A flat air manifold rides over the wrist of a therapy glove, and its rear needs closing. The opening is in an ABS sleeve, 54.2 x 15.2 mm with 5.6 mm corners, narrowing by 0.6 degrees a side. Its first 2 mm flare by 0.6 mm as a lead-in. Inside, 13 mm from the mouth, lies the plate that carries the hose's barb; this part must keep it from coming out. The 6 mm hose leaves through the middle, and a snag can pull on it with 20 N before it unplugs elsewhere. Production is 20,000 a year, and the joint is never reopened.

The hose's pull reaches this cap through the plate behind it, so the cap is a deep cup rather than a thin lid. It starts 0.3 mm inside the mouth, and its rim ends at 13 mm, right against the plate.

Its outside follows the sleeve's taper with 0.1 mm of room all round for glue. Beyond the lead-in that gives more than 1,300 mm² of bond, so 20 N is only about 0.015 MPa. The same ABS as the sleeve lets one solvent cement bite on both.

The end wall is 1.4 mm, and the skirt thins from 1.4 to about 1.2 mm at the rim, with 0.6 degrees of draft on the pocket. The hole is 6.4 mm, so the hose passes freely and the barb, not the cap, holds it. The cup moulds in a straight pull without slides.

The part in build123d (millimetres):

```python
"""Manifold cap."""

import math
from build123d import *

DRAFT = 1
FINE_DRAFT = 0.6
HOSE_D = 6
MANIFOLD_W = 57
MANIFOLD_H = 18
MANIFOLD_R = 7
MANIFOLD_WALL = 1.4
LID_X = 13


def lean(height, angle=DRAFT):
    return height * math.tan(math.radians(angle))


def manifold_section(x, inset):
    """The sleeve's section at x, so far inside its skin."""
    inset += lean(x, FINE_DRAFT)
    with BuildSketch(Plane.YZ.offset(x)) as section:
        RectangleRounded(MANIFOLD_W - 2 * inset, MANIFOLD_H - 2 * inset, MANIFOLD_R - inset)
    return section.sketch


def manifold_slice(start, end, inset, mode=Mode.ADD):
    return loft([manifold_section(start, inset), manifold_section(end, inset)], ruled=True, mode=mode)


with BuildPart() as cap:
    manifold_slice(0.3, LID_X, MANIFOLD_WALL + 0.1)
    with BuildSketch(Plane.YZ.offset(LID_X)):
        inset = 2 * MANIFOLD_WALL
        RectangleRounded(MANIFOLD_W - 2 * inset, MANIFOLD_H - 2 * inset, MANIFOLD_R - inset)
    extrude(amount=0.3 + MANIFOLD_WALL - LID_X, taper=FINE_DRAFT, mode=Mode.SUBTRACT)
    Cylinder(HOSE_D / 2 + 0.2, 4 * MANIFOLD_WALL, rotation=(0, 90, 0), mode=Mode.SUBTRACT)

result = cap.part
```
